Toothed pulleys on a robot's three drives slide onto keyed gearhead shafts, and something must keep each one from walking off.

Measured from the floor of the recess in the pulley's outer face:
- The recess is 26 mm across and 7 mm deep.
- The shaft is 16 mm in diameter and ends 1 mm below that floor, with an M5 thread in its end.
- The keyway reaches 10.3 mm from the shaft's axis; the key must stay in as well.
- The belt runs between flanged rollers, so the push along the shaft is small, under 100 N. It turns at up to 600 rpm and reverses all day.
- 900 a year.

A plain disc under one M5 screw is enough. It must bear on the pulley and not on the shaft, which is why the shaft stops 1 mm short. At 24 mm across, the disc drops into the 26 mm recess with 1 mm to spare all round, rests on a ring 4 mm wide outside the shaft's bore, and covers the keyway, so the key cannot creep out.

It is 3 mm S235, because a standard M5 washer would fall into the 16 mm bore. The middle spans that bore unsupported, so the screw should be locked rather than pulled up hard, or the disc will dish. The hole is the usual 5.5 mm. Both cuts are round and uncritical, so the laser makes the whole part; tumbling takes the edge off and zinc keeps rust away.

CAD program (build123d, mm):

```python
"""Pulley washer."""

import functools
from build123d import *

RIGHT = (1, 0, 0)
BACK = (0, 1, 0)
UP = (0, 0, 1)
CUT = Mode.SUBTRACT
CLEAR = {3: 3.4, 4: 4.5, 5: 5.5, 6: 6.6, 8: 9, 10: 11, 12: 14}
PLANES = {"x": (Plane.YZ, 1, RIGHT), "y": (Plane.XZ, -1, BACK), "z": (Plane.XY, 1, UP)}


def rods(axis, centres, d, a, b, mode=Mode.ADD, sides=0):
    """Round bars, or hexagons d across flats, along the axis."""
    plane, sign, way = PLANES[axis]
    with BuildSketch(plane.offset(sign * min(a, b))) as sketch:
        with Locations(*centres):
            RegularPolygon(d / 2, sides, major_radius=False) if sides else Circle(d / 2)
    extrude(sketch.sketch, abs(b - a), dir=way, mode=mode)


def rod(d, a, b, mode=Mode.ADD, sides=0):
    rods("z", [(0, 0)], d, a, b, mode, sides)


PIECES = {}
STEEL = "mild steel S235"
ZINC = "zinc steel"


def listed(shape, name, **entry):
    shape.label = name
    PIECES[name] = entry
    return shape


def made(name, material, finish, **more):
    def wrap(make):
        return functools.cache(functools.wraps(make)(lambda: listed(make(), name, folder=make.__name__[5:], material=material, finish=finish, **more)))

    return wrap


@made("Pulley washer", STEEL, ZINC)
def make_pulley_washer():
    with BuildPart() as p:
        rod(24, 0, 3)
        rod(CLEAR[5], 0, 3, CUT)
    return p.part


result = make_pulley_washer()
```
